- Body of the valve that vents a compressor's oil tank when it idles or stops. Pilot air shuts the valve; a spring opens it.
- Datum: the shoulder of the cap that closes one end. The cap has a hexagon of 32 and an M22 × 1.5 thread, 11 long.
- Piston: Ø18 head with a 3 mm O-ring, from 11 to 25 when open; Ø8.5 nose with its tip at 60; stroke 3. The spring round the nose is Ø15 outside and 16 long when open.
- Tank air arrives by a G1/4 hose fitting. A G3/8 silencer must blow away from it, to the opposite side.
- At idle, three Ø5.5 bleeds still feed the machine with air. The tank must then stay above 0.5 bar, to keep oil flowing. After a stop it must be vented within 60 s.
- Up to 11 bar, 110 °C, damp and oily.
- Quantity: 600 a year.

The vent hole's size decides how the tank behaves. I make it Ø6. At idle, 71 mm² of bleeds feed 28 mm² of vent, so by area alone the tank holds 71/28 = 2.5 times atmospheric pressure, or 1.5 bar on the gauge; hot air and the hose's resistance raise this to about 2.3. That is safely above 0.5. After a stop I expect it to be down to 0.5 bar in about 30 s, still to be tested.

The body is 32 hexagon brass bar, 85 long. The bar's flats serve the spanner and give both ports a flat face to start from. Brass cuts cleanly and does not rust in damp air, which would roughen the piston's bore.

The axial bores are cut from the cap's end: thread, Ø18 cylinder, then a Ø12 room. The step between the last two, at 41, is the spring's seat. A cone behind the thread eases the O-ring in. The Ø8.5 nose shuts on the flat rim of the vent at 63; the silencer's port opens just before it.

CAD program (build123d, mm):

```python
"""Blowdown body. Tank air comes in under the seat, and leaves through the silencer.

z = 0 is the outer face of the cap's hexagon; the cap's shoulder, the brief's datum, is at z = 8.
"""

from collections import namedtuple
from math import cos, radians, sin, sqrt, tan
from build123d import *

ORIGIN, X, Y, Z = Vector(0, 0, 0), Vector(1, 0, 0), Vector(0, 1, 0), Vector(0, 0, 1)
CUT = Mode.SUBTRACT
G14 = (13.16, 1.337)
G38 = (16.66, 1.337)
BLOWDOWN_ORIFICE = 6
BLOWDOWN_FLATS, BLOWDOWN_CAP_T, BLOWDOWN_THREAD, BLOWDOWN_STUD_L, BLOWDOWN_END = 32, 8, (22, 1.5), 11, 93
BLOWDOWN_BORE, BLOWDOWN_SHOULDER, BLOWDOWN_ROOM, BLOWDOWN_SEAT, BLOWDOWN_OUT, BLOWDOWN_IN = 18, 49, 12, 71, 60, 82
BLOWDOWN_HEAD = (BLOWDOWN_CAP_T + BLOWDOWN_STUD_L, 33)


def plane(at=ORIGIN, along=Z, across=None):
    along = Vector(along)
    return Plane(at, x_dir=across or (Y if abs(along.X) > 0.99 else X - along * along.X), z_dir=along)


def polar(r, angle, centre=(0, 0)):
    return (centre[0] + r * cos(radians(angle)), centre[1] + r * sin(radians(angle)))


def circle_of(r, count, start=0):
    return [polar(r, start + 360 * k / count) for k in range(count)]


def route(points, radii, close=False):
    """Straight runs through the points, with an arc of the given radius at each corner; a negative one is a chamfer."""
    points, ends, edges = [Vector(p) for p in points], [], []
    for k, (p, r) in enumerate(zip(points, radii)):
        if r:
            a, b = (points[k - 1] - p).normalized(), (points[(k + 1) % len(points)] - p).normalized()
            half = radians(a.get_angle(b)) / 2
            arc = (p + a * (r / tan(half)), p + (a + b).normalized() * (r / sin(half) - r), p + b * (r / tan(half)))
            ends.append(arc if r > 0 else (p - a * r, p - b * r))
        else:
            ends.append((p,))
    for here, onward in zip(ends, ends[1:] + ends[:1] * close):
        if len(here) > 1:
            edges.append(Edge.make_three_point_arc(*here) if len(here) == 3 else Edge.make_line(*here))
        if (onward[0] - here[-1]).length > 1e-6:
            edges.append(Edge.make_line(here[-1], onward[0]))
    return Wire(edges)


def outline(points):
    """A sketch through (u, v) or (u, v, corner radius)."""
    face = Face(route([p[:2] for p in points], [p[2] if len(p) > 2 else 0 for p in points], close=True))
    return face if face.normal_at().Z > 0 else -face


def disc(d, at=(0, 0)):
    return Face(Wire.make_circle(d / 2, Plane((*at, 0))))


def hexagon(flats):
    return outline(circle_of(flats / sqrt(3), 6))


def prism(sketches, start, end, on=Plane.XY, mode=Mode.ADD, taper=0):
    """Extrudes a sketch, or several, from start to end along the plane's normal."""
    faces = [on.offset(start) * s for s in (sketches if isinstance(sketches, list) else [sketches])]
    extrude(Sketch(faces), abs(end - start), dir=on.z_dir * (1 if end > start else -1), taper=taper, mode=mode)


def holes(d, spots, start, end, on=Plane.XY):
    prism([disc(d, s) for s in spots], start, end, on, CUT)


def turned(profile, on=Plane.XY, mode=Mode.ADD):
    """Revolves (radius, height) or (radius, height, corner radius) about the plane's normal."""
    revolve(on.location * (Plane.XZ * outline(profile)), Axis(on.origin, on.z_dir), mode=mode)


def stepped(start, steps, on=Plane.XY, bore=0, mode=Mode.ADD, r=0):
    """A shaft, bush or stepped bore from start: each step is (diameter, where it ends); r rounds the shoulders."""
    profile = [(bore / 2, start)]
    for d, end in steps:
        profile += [(d / 2, profile[-1][1], r), (d / 2, end, r)]
    turned(profile + [(bore / 2, steps[-1][1])], on, mode)


def core(size):
    """The tap drill of a thread."""
    d, pitch = size
    return round(d - pitch + 0.01, 1) if d < 14 else round(4 * (d - pitch)) / 4


Drilling = namedtuple("Drilling", "on spots d depth thread length", defaults=(None, 0))


def drill(drillings):
    for on, spots, d, depth, size, length in drillings:
        holes(d, spots, -depth, 0, on)
        if size:
            holes(size[0], spots, -length, 0, on)


CENTRE = [(0, 0)]


def lead_in(on, d, size=1):
    turned([(0, 0), (d / 2 + size, 0), (d / 2 - size, -2 * size), (0, -2 * size)], on, CUT)


BLOWDOWN_INLET, BLOWDOWN_OUTLET = (plane((0, BLOWDOWN_FLATS / 2 * s, z), Y * s) for s, z in ((1, BLOWDOWN_IN), (-1, BLOWDOWN_OUT)))
BLOWDOWN_PORTS = [Drilling(face, CENTRE, core(size), depth, size, length) for face, size, depth, length in ((BLOWDOWN_INLET, G14, 19, 13), (BLOWDOWN_OUTLET, G38, 15, 11))]
BLOWDOWN_JET = Drilling(plane(Z * BLOWDOWN_SEAT, -Z), CENTRE, BLOWDOWN_ORIFICE, BLOWDOWN_IN - BLOWDOWN_SEAT)

thread_end = BLOWDOWN_HEAD[0] + 1
with BuildPart() as body:
    prism(hexagon(BLOWDOWN_FLATS), BLOWDOWN_CAP_T, BLOWDOWN_END)
    stepped(BLOWDOWN_CAP_T, [(BLOWDOWN_THREAD[0], thread_end), (core(BLOWDOWN_THREAD), thread_end + 3), (BLOWDOWN_BORE, BLOWDOWN_SHOULDER), (BLOWDOWN_ROOM, BLOWDOWN_SEAT)], mode=CUT)
    lead_in(plane(Z * BLOWDOWN_CAP_T, -Z), BLOWDOWN_THREAD[0])
    lead_in(plane(Z * (thread_end + 3), -Z), BLOWDOWN_BORE, (core(BLOWDOWN_THREAD) - BLOWDOWN_BORE) / 2)
    drill([*BLOWDOWN_PORTS, BLOWDOWN_JET])
    for hole in BLOWDOWN_PORTS:
        turned([(0, 0), (hole.d / 2, 0), (0, -0.3 * hole.d)], hole.on.offset(-hole.depth), CUT)

result = body.part
```
